Inside a hanging power box, one breaker must stand at the right depth for its handle to reach through the front, with places for two more beside it. Take the middle of the breaker's seat as the datum.

The box's back wall is 28 mm behind the seat and offers four 4.8 mm rivets, 17 mm to each side and 64 mm up and down. Each breaker is 103 mm long and 19.05 mm wide, and is held at both ends by clips on M4 screws, 62.5 mm above and below the middle. The part enters through a front opening 150 mm high and 94 mm wide. At home the side wall is 36 mm to the right and the roof 75 mm up. Switching pushes with up to 30 N, 75 mm in front of the seat. We need 3,000 yearly.

The job is a stiff stand-off with threads in it. I fold it from 1.52 mm galvanised DX51D as a wide channel, and the turret that cuts the blank also forms and taps its collars.

The seat is 146 mm long, so it passes the 150 mm opening. It is 56 mm wide, and three breakers overhang it by only 0.6 mm each side. Legs at both ends reach the back wall, and 18 mm lips turn inward there to take the rivets. Turned outward they would not pass the opening.

The seat has six M4 collars, three at each end at 19.05 mm pitch, so a later breaker needs no drilling. They are drawn 1.4 mm to the rear, which keeps the seat flat and gives 2.9 mm of thread, about four turns. The rivet holes are 4.9 mm.

The model, in FreeCAD:

```python
"""Breaker bracket. Origin: the middle of the face that the breaker sits on."""

import FreeCAD as App
import Part
from FreeCAD import Vector

T = 1.52  # 16 gauge sheet
SCREW_D = 4
TAPPED_H = 1.4  # their tapped collars are drawn inward, so that what they hold lies flat
RIVET_HOLE = 4.9
DEPTH = 96
POLE = 19.05
BREAKER_Y = 66.5
BRACKET_W, BRACKET_L, BRACKET_LIP = 56, 146, 18
BRACKET_RIVETS = [(x, z) for x in (-17, 17) for z in (-64, 64)]
FOOT_SCREW = 62.5
Y = Vector(0, 1, 0)

tip, back = BRACKET_L / 2 - BRACKET_LIP, DEPTH - BREAKER_Y - 1.5 * T


def block(y, height, length):
    return Part.makeBox(BRACKET_W, height, length, Vector(-BRACKET_W / 2, y, -length / 2))


def round_along_x(box, radius):
    edges = [e for e in box.Edges if abs(e.tangentAt(e.FirstParameter).x) > 0.99]
    return box.makeFillet(radius, edges)


inside = round_along_x(block(T, back - 1.5 * T, BRACKET_L - 2 * T), T)
mouth = block(back / 2, back, 2 * tip)
bracket = round_along_x(block(0, back + T / 2, BRACKET_L), 2 * T).cut(inside).cut(mouth)

# for the clips of all three breakers
feet = [Vector(x, 0, z) for x in (-POLE, 0, POLE) for z in (-FOOT_SCREW, FOOT_SCREW)]
collars = [Part.makeCylinder((SCREW_D + T) / 2, T + TAPPED_H, foot, Y) for foot in feet]
screws = [Part.makeCylinder(SCREW_D / 2, T + TAPPED_H, foot, Y) for foot in feet]
rivets = [
    Part.makeCylinder(RIVET_HOLE / 2, T, Vector(x, back - T / 2, z), Y)
    for x, z in BRACKET_RIVETS
]

result = bracket.multiFuse(collars).removeSplitter().cut(screws + rivets).removeSplitter()
Part.show(result)
```
